We need 4,000 bells a year for an outrunner motor that turns a propeller at 40,000 rpm with up to 0.08 N m. Heights count down from the motor's mounting face. The bell is pressed on a 3 mm shaft with a 1.5 mm pilot, and pushes up with 8.7 N on a bearing's inner ring, 4.3 mm across, at 10.2 mm. A steel ring of 23.8 mm bore and 25.4 mm outside stands on its rim at 15 mm, with 14 magnets inside it that end at 13.25 mm and must be evenly spaced. The fixed bearing tube, 9 mm outside and 7.2 mm inside, ends at 12.4 mm and the windings at 14.3 mm. At 18 mm the propeller seats, held by two M2x10 screws 5 mm apart through a 6.8 mm hub.

Speed asks for low mass and true running. The bell is therefore 7075-T6 bar, with the ring's spigot and the shaft seat turned in one holding.

A 6 mm boss rises into the tube's mouth to a land of 4.2 mm, which touches only the bearing's inner ring and passes the thrust to it. The shaft seat is 3 mm long. The floor lies at 15 mm, 0.7 mm below the windings.

The spigot is 23.84 mm, a 0.04 mm press in the steel ring. Its rim carries 14 spacers, 1 mm wide and 1.5 mm high, that seat the magnets and space them without a jig.

Six windows lighten the floor and let air in. The spokes between them are 1.6 x 1.5 mm. At 0.08 N m each takes 2.1 N over 4.3 mm, less than 15 MPa from torque alone. The propeller threads are 3.8 mm deep, and the screws enter them by 3.2 mm.

CAD program (CadQuery, mm):

```python
"""Rotor bell."""

from math import asin, cos, degrees, radians, sin
import cadquery as cq

EDGE_BREAK = 0.3
BEARING_BORE = 3
LOWER_BEARING_Z = -10.2
POLES = 14
MAGNET_Z = -13.25
SPACER_W = 1
SPACER_H = 1.5
RING_D = 25.4
RING_BORE = 23.8
RING_Z = -15
RING_PRESS = 0.04
BELL_RIM_Z, BELL_FACE_Z, HUB_Z, BELL_HUB_D, BELL_HOLLOW_D, BELL_BEVEL = -16, -16.5, -18, 11, 22, 1.5
BELL_FLOOR_Z, SPOKES, SPOKE_W, BELL_WINDOW_R = -15, 6, 1.6, (6.3, 10.6)
BELL_BOSS_D, BELL_LAND_D, COLLAR_D, COLLAR_Z, PROP_TAP_L, PROP_DRILL_L = 6, 4.2, 8.4, -13, 3.8, 4.4
SHAFT_SEAT_L = 3
SHAFT_LEAD_L = 0.5
SHAFT_LEAD_D = 2.85
PILOT_HOLE_D = 1.55
SHAFT_STOP_Z = LOWER_BEARING_Z - SHAFT_SEAT_L - SHAFT_LEAD_L
PROP_SCREW_PITCH = 5


def polar(r, angle):
    return cq.Vector(r * cos(radians(angle)), r * sin(radians(angle)))


def turned(profile):
    """Revolves a profile of (radius, z) about Z."""
    return cq.Workplane("XZ").polyline(profile).close().revolve(360, (0, 0, 0), (0, 1, 0))


def drill(points, d, z, depth):
    """Holes that go down from z, as a tool to cut with."""
    return cq.Workplane("XY", origin=(0, 0, z - depth)).pushPoints(points).circle(d / 2).extrude(depth)


def bell_window():
    """One window between two spokes, through the bell's floor; it lies about +x."""
    inner, outer = BELL_WINDOW_R
    (xi, yi), (xo, yo) = [polar(r, 180 / SPOKES - degrees(asin(SPOKE_W / 2 / r))).toTuple()[:2] for r in (inner, outer)]
    return (
        cq.Workplane("XY", origin=(0, 0, BELL_FACE_Z))
        .moveTo(xi, -yi)
        .lineTo(xo, -yo)
        .threePointArc((outer, 0), (xo, yo))
        .lineTo(xi, yi)
        .threePointArc((inner, 0), (xi, -yi))
        .close()
        .extrude(BELL_FLOOR_Z - BELL_FACE_Z)
        .edges("|Z")
        .fillet(1.2)
    )


def magnet_notch():
    """Corners of the seat of one magnet in the bell's rim, between two spacers; it lies about +x."""
    side = [(polar(r, 180 / POLES) + polar(SPACER_W / 2, 180 / POLES - 90)).toTuple()[:2] for r in (RING_D / 2 + 1, BELL_HOLLOW_D / 2 - 1.8)]
    return side + [(x, -y) for x, y in side[::-1]]


def bell_outside():
    """Radius and z, from the land under the bearing out to the rim. The spacers lead the flux ring onto the spigot."""
    land, boss, spigot, crown = BELL_LAND_D / 2, BELL_BOSS_D / 2, (RING_BORE + RING_PRESS) / 2, MAGNET_Z + SPACER_H
    return [(land, LOWER_BEARING_Z), (land, LOWER_BEARING_Z - EDGE_BREAK), (boss, LOWER_BEARING_Z - EDGE_BREAK), (boss, crown), (RING_BORE / 2 - 0.1, crown),
            (RING_BORE / 2 - 0.1, MAGNET_Z), (spigot, MAGNET_Z - EDGE_BREAK), (spigot, RING_Z), (RING_D / 2, RING_Z)]


def prop_screws():
    return [(PROP_SCREW_PITCH / 2, 0), (-PROP_SCREW_PITCH / 2, 0)]


rim, seat, lead, seat_end = RING_D / 2, BEARING_BORE / 2, SHAFT_LEAD_D / 2, LOWER_BEARING_Z - SHAFT_SEAT_L
bell = turned([*bell_outside(), (rim, BELL_RIM_Z), (rim - BELL_BEVEL, BELL_FACE_Z), (BELL_HUB_D / 2, BELL_FACE_Z), (BELL_HUB_D / 2, HUB_Z), (PILOT_HOLE_D / 2, HUB_Z),
               (PILOT_HOLE_D / 2, SHAFT_STOP_Z), (lead, SHAFT_STOP_Z), (lead, seat_end), (seat, seat_end), (seat, LOWER_BEARING_Z - 0.15), (seat + 0.15, LOWER_BEARING_Z)])

for z, d in ((COLLAR_Z, BELL_BOSS_D), (BELL_FLOOR_Z, COLLAR_D)):
    bell = bell.cut(cq.Workplane("XY", origin=(0, 0, z)).circle(BELL_HOLLOW_D / 2).circle(d / 2).extrude(LOWER_BEARING_Z - z))

notch = cq.Workplane("XY", origin=(0, 0, MAGNET_Z)).polyline(magnet_notch()).close().extrude(SPACER_H)
for i in range(POLES):
    bell = bell.cut(notch.rotate((0, 0, 0), (0, 0, 1), i * 360 / POLES))

window = bell_window()
for i in range(SPOKES):
    bell = bell.cut(window.rotate((0, 0, 0), (0, 0, 1), i * 360 / SPOKES))

bell = bell.cut(drill(prop_screws(), 2, HUB_Z + PROP_TAP_L, PROP_TAP_L))
bell = bell.cut(drill(prop_screws(), 1.6, HUB_Z + PROP_DRILL_L, PROP_DRILL_L))

result = bell
```
